Each servo leaves the factory with a printed tag on its lead. The lead is flat, 3.3 mm wide and 1.1 mm thick: three PVC-covered wires side by side. The print needs a clear field of at least 25 x 10 mm and must stay readable while the lead is coiled in its packing.

The tag goes on last, by hand, after the plug has been fitted, so it can't be threaded over the end. It carries no load and should add as little bulk to the lead as possible. It is used indoors and in dry weather. Plan on 20,000 a year.

The plug is already on, so the tag has to wrap round the lead from the side. Self-adhesive PET film, 0.1 mm thick, does this as one flat piece, cut on a steel-rule die. With adhesive all over, the flag's 29 x 12 mm back would stay sticky and catch on the coiled lead, so the film is bought with its adhesive in a strip 12 mm wide, and the die is set to that strip. It covers the stem from its free end to the bend (4.8 + 1.9 + 5.2 = 11.9 mm, laid flat) and ends 1.9 mm short of the flag, which leaves room for an error in placing the die.

The printed flag is 29 x 12 mm with 1.5 mm corners, which holds the 25 x 10 mm field with a margin. A stem only 3 mm wide joins it to the lead, so little of the lead is stiffened. The stem folds into a U with 1.1 mm between its legs, the lead's thickness, so both legs stick to the broad faces. The legs extend past the lead's upper edge; the fold closes 1.9 mm beyond the lower one. At the top of the longer leg the flag bends back by 33 degrees on a 2 mm radius.

The part in FreeCAD (millimetres):

```python
"""Flag label. The lead runs along X; the stem is folded round it, and the flag leans back from the stem's top."""

import FreeCAD as App
import Part
from FreeCAD import Vector

WIRE_D = 1.1
FILM = 0.1
FLAG_L, FLAG_W, FLAG_R = 29, 12, 1.5  # the flag is bent back at its foot, and its stem sticks to the lead's two broad faces
STEM_W, STEM_UP, STEM_DOWN, STEM_BACK = 3, 2.2, 3, 1.8  # adhesive on the stem's inner side only, 12 mm from its free end; none on the flag
FLAG_FOLD, FLAG_FOLD_R, FLAG_NECK = 33, 2, 0.8

r = WIRE_D / 2
R = r + FILM
x = -STEM_W / 2

stem_pts = [
    Vector(x, -R, STEM_UP),
    Vector(x, -R, -STEM_DOWN),
    Vector(x, R, -STEM_DOWN),
    Vector(x, R, STEM_BACK),
    Vector(x, r, STEM_BACK),
    Vector(x, r, -STEM_DOWN),
    Vector(x, -r, -STEM_DOWN),
    Vector(x, -r, STEM_UP),
]
stem_edges = [
    Part.LineSegment(stem_pts[0], stem_pts[1]).toShape(),
    Part.Arc(stem_pts[1], Vector(x, 0, -STEM_DOWN - R), stem_pts[2]).toShape(),
    Part.LineSegment(stem_pts[2], stem_pts[3]).toShape(),
    Part.LineSegment(stem_pts[3], stem_pts[4]).toShape(),
    Part.LineSegment(stem_pts[4], stem_pts[5]).toShape(),
    Part.Arc(stem_pts[5], Vector(x, 0, -STEM_DOWN - r), stem_pts[6]).toShape(),
    Part.LineSegment(stem_pts[6], stem_pts[7]).toShape(),
    Part.LineSegment(stem_pts[7], stem_pts[0]).toShape(),
]
stem = Part.Face(Part.Wire(stem_edges)).extrude(Vector(STEM_W, 0, 0))

fold = Vector(0, FLAG_FOLD_R - r, STEM_UP)
stem_top = Part.Face(Part.makePolygon([
    Vector(-STEM_W / 2, -R, STEM_UP),
    Vector(STEM_W / 2, -R, STEM_UP),
    Vector(STEM_W / 2, -r, STEM_UP),
    Vector(-STEM_W / 2, -r, STEM_UP),
    Vector(-STEM_W / 2, -R, STEM_UP),
]))
bend = stem_top.revolve(fold, Vector(-1, 0, 0), FLAG_FOLD)

neck = Part.makeBox(STEM_W, FILM, FLAG_R, Vector(-STEM_W / 2, -R, STEM_UP))
flag = Part.makeBox(FLAG_W, FILM, FLAG_L, Vector(-FLAG_W / 2, -R, STEM_UP + FLAG_NECK))
flag = flag.makeFillet(FLAG_R, [e for e in flag.Edges if abs(e.Length - FILM) < 1e-6])
flag = flag.fuse(neck).removeSplitter()
flag = flag.rotated(fold, Vector(1, 0, 0), -FLAG_FOLD)

result = stem.multiFuse([bend, flag]).removeSplitter()
Part.show(result)
```
